Inside a robot vacuum's dust bin a fleece filter stands upright across the air stream. It needs a frame, so that the user can pull it out and clean it. Sizes in mm, left and right as seen from the clean side.

- The fleece, 2 thick, is fixed to the frame's front and overlaps it at the sides and bottom to seal.
- The bin is 95.4 wide inside at the top and narrows downwards by 1° a side. The frame has 24.9 of height.
- Vertical grooves at both side walls guide it from above. They are 6.0 wide at the bottom on the left and 8.4 on the right, each 0.6 wider at the top, and about 3 deep.
- It must not go in back to front.
- Air: 2 L/s through the fleece, at most 400 Pa, about 1 N in all.
- Handled often, rinsed at times.
- 200,000 a year.

The unequal grooves are the key to the right way round. The frame is 3.6 mm deep on the left and 7.6 mm on the right. With 2 mm of fleece that makes 5.6 and 9.6 mm. The left side fits its groove. For the right side, the bin's designer is asked to widen the groove towards the clean side, from 8.4 to 10 mm at the bottom, since 8.4 mm would squeeze the fleece to 0.8 mm. Turned round, the deep rim meets the left groove, which is 6.6 mm wide at the top, and the plastic alone is 1 mm too deep to enter. A rim of 6 mm would suit the 8.4 mm groove, but turned round it enters the left one too, and only the soft fleece resists. Back to front and upside down, the deep rim is on the right again and passes. There only the 1° taper stops the frame, more than 10 mm above its seat, so that it stands out of the bin.

Air should lose little here, so the back of the fleece is mostly open: six windows of 13 x 19.9 mm, with 1.8 mm bars between them. Their area of about 1,540 mm² lets 2 L/s pass at 1.3 m/s.

The load is only 1 N, so the grid is 1.6 mm thick, and the deeper rim gives the stiffness for handling. The sides follow the bin's 1° with 0.2 mm to spare, and the fleece's overlap closes that gap. ABS stands rinsing, and the part is injection moulded, parted at its front face.

The model, in build123d:

```python
"""Filter frame. A grid with a stiff rim, behind the fleece. The rim is deeper on the right, as a key to the bin's unequal grooves. z points to the clean side."""

from math import radians, tan
from build123d import *

THIN = 1.6
DRAFT, CORE_DRAFT = 1, 0.7
FAN_Z = 22
BIN_W = 97
BIN_L = 75
BIN_R = 6
BIN_Z = 12
BIN_TOP = 52
BIN_WALL = 1.5
STEP_Z = FAN_Z + THIN + 2
FILTER_R = 0.6
FRAME_T = 3.6
FILTER_KEY = 4  # makes the right rim 7.6 deep, 1 more than the left groove's mouth; the right groove is to be 10 wide at the bottom
FILTER_H = BIN_TOP - STEP_Z - BIN_WALL


def lean(height, angle=DRAFT):
    return abs(height) * tan(radians(angle))


def drafted(outline, root, tip, angle=DRAFT):
    """An outline raised or hung from level root, narrowing towards level tip."""
    with BuildPart() as feature:
        way = 1 if tip > root else -1
        extrude(outline, amount=abs(tip - root), dir=(0, 0, way))
        draft([face for face in feature.faces() if abs(face.normal_at().Z) < 0.5], Plane((0, 0, 0), z_dir=(0, 0, way)), angle)
    return feature.part.moved(Pos(0, 0, root))


def block(x, y, root, tip, w, l, r=0, angle=DRAFT):
    """A drafted pad, rib or pocket that is w by l at its tip, with corners r."""
    more = lean(tip - root, angle)
    with BuildSketch() as outline, Locations((x, y)):
        if not r:
            Rectangle(w + 2 * more, l + 2 * more)
        elif 2 * r < min(w, l):
            RectangleRounded(w + 2 * more, l + 2 * more, r + more)
        else:
            SlotOverall(max(w, l) + 2 * more, min(w, l) + 2 * more, rotation=0 if w > l else 90)
    return drafted(outline.sketch, root, tip, angle)


def cut(*tools):
    add(list(tools), mode=Mode.SUBTRACT)


BIN_TOP_W, BIN_TOP_L, BIN_TOP_R = (size + k * lean(BIN_TOP - BIN_Z) for size, k in ((BIN_W, 2), (BIN_L, 2), (BIN_R, 1)))


def filter_corners(more):
    """The filter follows the bin's drafted side walls, wider and deeper by more; y is up."""
    half = BIN_TOP_W / 2 - BIN_WALL - 0.2 + more
    return [(lean(FILTER_H) - half, -more), (half - lean(FILTER_H), -more), (half, FILTER_H), (-half, FILTER_H)]


def filter_outline(more):
    with BuildSketch() as outline:
        Polygon(*filter_corners(more), align=None)
        fillet(outline.vertices(), FILTER_R)
    return outline.sketch


with BuildPart() as frame:
    add(drafted(filter_outline(0), 0, FRAME_T + FILTER_KEY, CORE_DRAFT))
    cut(block(-4, FILTER_H / 2, FRAME_T + FILTER_KEY, FRAME_T, BIN_W, 2 * FILTER_H))
    cut(block(0, FILTER_H / 2, FRAME_T + FILTER_KEY, THIN, BIN_W - 2 * BIN_WALL - 3.2, FILTER_H - 3.2, 1))
    with BuildSketch(), Locations((0, FILTER_H / 2)), GridLocations(14.8, 1, 6, 1):
        RectangleRounded(13, FILTER_H - 5, 1.5)
    extrude(amount=FRAME_T, mode=Mode.SUBTRACT)

result = frame.part
```
